Inside the base of a welding robot, the 13 mm cable harness must be held fast before it enters a coil that winds with the waist. The part hangs a bought clamp, 40 × 20 mm and 30 mm high with two M5 screws 28 mm apart, from a cast block. With the block's upright rear face as datum, two M6 threads lie in it 24 mm apart and 14 mm above the block's lower edge; the clamp's screws stand 48 mm forward of that face, under the block, with the clamp's top 8 mm below that edge. A fitter may tug the harness with 100 N, and all of it goes in through a window 152 mm wide and 72 mm high. Yearly need: 1,200.

The clamp sits under the block while the threads are in its rear face, so the natural form is an angle that hooks round the lower edge. It is cut from 4 mm S235 by laser, bent once and zinc plated.

The shelf is 44 mm wide and 63 mm long, which covers the whole clamp. Its top lies 4 mm below the block, and the inside bend radius is also 4 mm, so the bend never touches the casting's corner and the 31 mm flange lies flat.

A 100 N tug acts 44 mm from the end of the bend: 4,400 N mm over a section modulus of 44 × 4² / 6 = 117 mm³ gives 38 MPa, far below yield.

The two M5 threads are tapped straight into the shelf, about five turns each. The clamp can therefore be closed on the harness outside the window and go in with its bracket, held by two M6 screws from behind.

The part in CadQuery (millimetres):

```python
"""Trunk bracket, the way up it is fitted; forward is -Y.

Y = 0 is the flange's rear face, so the block's rear face lies at Y = -4. Z = 0 is the shelf's underside, on which the clamp sits, 8 mm below the block's lower edge.
X = 0 is midway between the screws. The constants for block, clamp and M6 screws count from the waist's axis and the base's underside instead.
"""

import cadquery as cq

CLEAR = {3: 3.4, 4: 4.5, 5: 5.5, 6: 6.6, 8: 9, 10: 11, 16: 18}  # ISO 273
STOP_BLOCK = (-194, -120, -30, 48, 8)
TRUNK_CLAMP = dict(bore=13, centre=18, high=30, screw=5, span=28, long=20)


def clamp_screws(clamp, x=0, y=0):
    return [(x + clamp["span"] / 2, y), (x - clamp["span"] / 2, y)]


TRUNK_SHELF, TRUNK_CLAMP_AT, TRUNK_SCREWS = 56, -146, [(-12, 78), (12, 78)]
BRACKET_SHEET = 4
TRUNK_BRACKET, TRUNK_BRACKET_AT = (-22, 22, 63, 31, 4), STOP_BLOCK[0] - BRACKET_SHEET


def angle(x0, x1, foot, flange, bend, t=BRACKET_SHEET):
    return (
        cq.Workplane("YZ", origin=(x0, 0, 0))
        .moveTo(-foot, 0)
        .lineTo(-(bend + t), 0)
        .tangentArcPoint((0, bend + t), relative=False)
        .lineTo(0, flange)
        .lineTo(-t, flange)
        .lineTo(-t, bend + t)
        .tangentArcPoint((-(bend + t), t), relative=False)
        .lineTo(-foot, t)
        .close()
        .extrude(x1 - x0)
    )


bracket = (
    angle(*TRUNK_BRACKET)
    .copyWorkplane(cq.Workplane("XZ", origin=(0, 0, -TRUNK_SHELF)))
    .pushPoints(TRUNK_SCREWS)
    .circle(CLEAR[6] / 2)
    .cutBlind(BRACKET_SHEET)
    .copyWorkplane(cq.Workplane("XY"))
    .pushPoints(clamp_screws(TRUNK_CLAMP, 0, TRUNK_BRACKET_AT - TRUNK_CLAMP_AT))
    .circle(TRUNK_CLAMP["screw"] / 2)
    .cutBlind(BRACKET_SHEET)
)

result = bracket
```
